Two short gear shafts in a robot's wrist have to come out sideways for service, each with its bearings and mitre gear as one unit, once the outer wheel is off. Design the body that holds such a unit. One copy goes into a steel hub, the other into an aluminium yoke; both offer a 50 mm bore and, on the face round it, four M4 threads on a 62 mm circle. The yoke's face lies in a recess 74 mm across; on the hub's, screw heads leave 75 mm free.

Measured inward from that face: the shaft runs in two 12 x 28 x 8 ball bearings of C3 clearance, one from 34 to 42 mm deep, the other from 4 deep to 4 proud of the face. The shaft's shoulders are 30 mm apart. At the inner end sits a mitre gear, 46.6 mm across, with 850 N on its teeth; its 24 mm hub ends 43 mm deep. Outside, a wheel's teeth begin 9 mm from the face. Oil bath, up to 2,970 rpm. 600 a year.

For the unit to come out whole, the mitre gear has to pass the same bore as the body. At 46.6 mm it follows a 49.95 mm sleeve through the 50 mm bore.

The sleeve is turned from C45 bar. Steel expands with the bearings, so their light press of 0.02 mm stays the same in the aluminium yoke as in the steel hub. Both seats are 27.98 mm, with a 24 mm bore between them that leaves a shoulder for each outer ring, 30 mm apart like the shaft's.

The gear overhangs the inner bearing by about 19 mm and the bearings' middles are 38 apart, so that bearing sees 850 x 57 / 38 = 1.3 kN.

The flange is 72 mm across and only 4 thick. M4 heads on it end 8 mm from the face, 1 mm short of the wheel's teeth. The body goes 44 mm deep, 2 past the inner bearing.

The model, in build123d:

```python
"""Bearing sleeve. The face that the brief measures from is z = 76, and inward is -z."""

import math
from collections import namedtuple
from build123d import *

PLAY = 0.05
PITCH = {3: 0.5, 4: 0.7, 5: 0.8, 6: 1, 8: 1.25, 10: 1.5, 12: 1.75, 16: 2, 20: 2.5}
CLEAR = {3: 3.4, 4: 4.5, 5: 5.5, 6: 6.6, 8: 9, 10: 11, 12: 13.5, 16: 17.5, 20: 22}
HEAD = {3: 5.5, 4: 7, 5: 8.5, 6: 10, 8: 13, 10: 16, 12: 18, 16: 24, 20: 30}  # ISO 4762
BEARINGS = {"6001": (12, 28, 8), "6002": (15, 32, 9), "6801": (12, 21, 5), "6008": (40, 68, 15), "6010": (50, 80, 16), "6909": (45, 68, 12), "6820": (100, 125, 13)}
SMALL_RING_TIGHT = 0.02
SMALL_SEAT = BEARINGS["6001"][1] - SMALL_RING_TIGHT
SLEEVE_D = 50
SLEEVE_FLANGE = 72
SLEEVE = (32, 76, 80)
ADD = Mode.ADD
X, Y, Z = Vector(1, 0, 0), Vector(0, 1, 0), Vector(0, 0, 1)
ALONG = {"x": X, "y": Y, "z": Z}
MIDDLE = (0, 0)


def polar(r, angle, centre=MIDDLE):
    return (centre[0] + r * math.cos(math.radians(angle)), centre[1] + r * math.sin(math.radians(angle)))


def circle(count, d, start=0, centre=MIDDLE):
    return [polar(d / 2, start + k * 360 / count, centre) for k in range(count)]


def spot(axis, place, height):
    """A point from its height along an axis and its two other coordinates."""
    u, v = place
    return Vector({"x": (height, u, v), "y": (u, height, v), "z": (u, v, height)}[axis])


def facing(point, way, x=None):
    """The place of a piece whose z points along way."""
    way = Vector(way)
    return Plane(Vector(point), x or (X if abs(way.X) < 0.9 else Y).cross(way).cross(way) * -1, way).location


def polygon(corners):
    """Corners are (u, v), or (u, v, radius)."""
    corners = [c for k, c in enumerate(corners) if c[:2] != corners[k - 1][:2]]
    with BuildSketch(mode=Mode.PRIVATE) as sketch:
        turn = sum(a[0] * b[1] - b[0] * a[1] for a, b in zip(corners, [*corners[1:], corners[0]]))
        Polygon(*[c[:2] for c in corners][::1 if turn > 0 else -1], align=None)
        for u, v, radius in (c for c in corners if len(c) == 3 and c[2]):
            fillet(sketch.vertices().sort_by_distance((u, v, 0))[0], radius)
    return sketch.sketch


def spin(axis, profile, centre=MIDDLE, mode=ADD):
    """Revolves a profile of (diameter, height) or (diameter, height, radius) about an axis."""
    origin, out = spot(axis, centre, 0), Y if axis == "x" else X
    sketch = polygon([(p[0] / 2, *p[1:]) for p in profile])
    return revolve(Plane(origin, out, out.cross(ALONG[axis])) * sketch, Axis(origin, ALONG[axis]), mode=mode)


def stepped(*steps, ease=0.5, inside=False):
    """One side of a turned profile from (diameter, from, to) steps; each edge that stands out is chamfered."""
    points, out = [], -1 if inside else 1
    for k, (d, a, b) in enumerate(steps):
        way = math.copysign(ease, b - a)
        first, last = (d > 0 and (n in (-1, len(steps)) or (steps[n][0] - d) * out < -3 * ease) for n in (k - 1, k + 1))
        points += [(d - 2 * ease * out, a), (d, a + way)] if first else [(d, a)]
        points += [(d, b - way), (d - 2 * ease * out, b)] if last else [(d, b)]
    return points


Turned = namedtuple("Turned", "outside inside", defaults=(None,))  # both from the low end to the high end


def turn(shape):
    inside = shape.inside or [(0, shape.outside[0][1]), (0, shape.outside[-1][1])]
    spin("z", [*shape.outside, *inside[::-1]])


Holes = namedtuple("Holes", "points way d depth kind through head sink", defaults=("drill", True, None, None))


def holes(axis, places, height, way, d, depth, **more):
    """A set of holes from a face at this height; way is 1 or -1 along the axis."""
    return Holes([spot(axis, p, height) for p in places], ALONG[axis] * way, d, depth, **more)


def clear(axis, places, height, way, size, depth, sunk=0):
    return holes(axis, places, height, way, CLEAR[size], depth, head=(HEAD[size] + 1 + (size > 6), sunk) if sunk else None)


def ream_drill(d):
    return d - (0.2 if d <= 13 else 0.5)


def drill(*sets):
    for h in sets:
        with Locations(*[facing(p, -h.way) for p in h.points]):
            if h.head:
                CounterBoreHole(h.d / 2, h.head[0] / 2, h.head[1], h.depth)
            elif h.sink:
                CounterSinkHole(h.d / 2, h.sink / 2, h.depth, 90)
            else:
                Hole(h.d / 2, h.depth + h.through)
            if h.kind == "tap" and not h.through:
                Hole((h.d - PITCH[h.d]) / 2, h.depth + 2 * PITCH[h.d])
            if h.kind == "ream" and not h.through:
                Hole(ream_drill(h.d) / 2, h.depth + 1)


def turned(shape, *sets):
    with BuildPart() as part:
        turn(shape)
        drill(*sets)
    return part.part


CROSS_JOURNALS = (SLEEVE[0] + 10, SLEEVE[2] - 8)
SLEEVE_BOLTS = circle(4, SLEEVE_FLANGE - 10, 45)
SLEEVE_SHAPE = Turned(stepped((SLEEVE_D - PLAY, *SLEEVE[:2]), (SLEEVE_FLANGE, *SLEEVE[1:])),
                      stepped((SMALL_SEAT, SLEEVE[0], CROSS_JOURNALS[0]), (24, *CROSS_JOURNALS), (SMALL_SEAT, CROSS_JOURNALS[1], SLEEVE[2]), inside=True, ease=0.3))
SLEEVE_HOLES = clear("z", SLEEVE_BOLTS, SLEEVE[2], -1, 4, SLEEVE[2] - SLEEVE[1])

result = turned(SLEEVE_SHAPE, SLEEVE_HOLES)
```
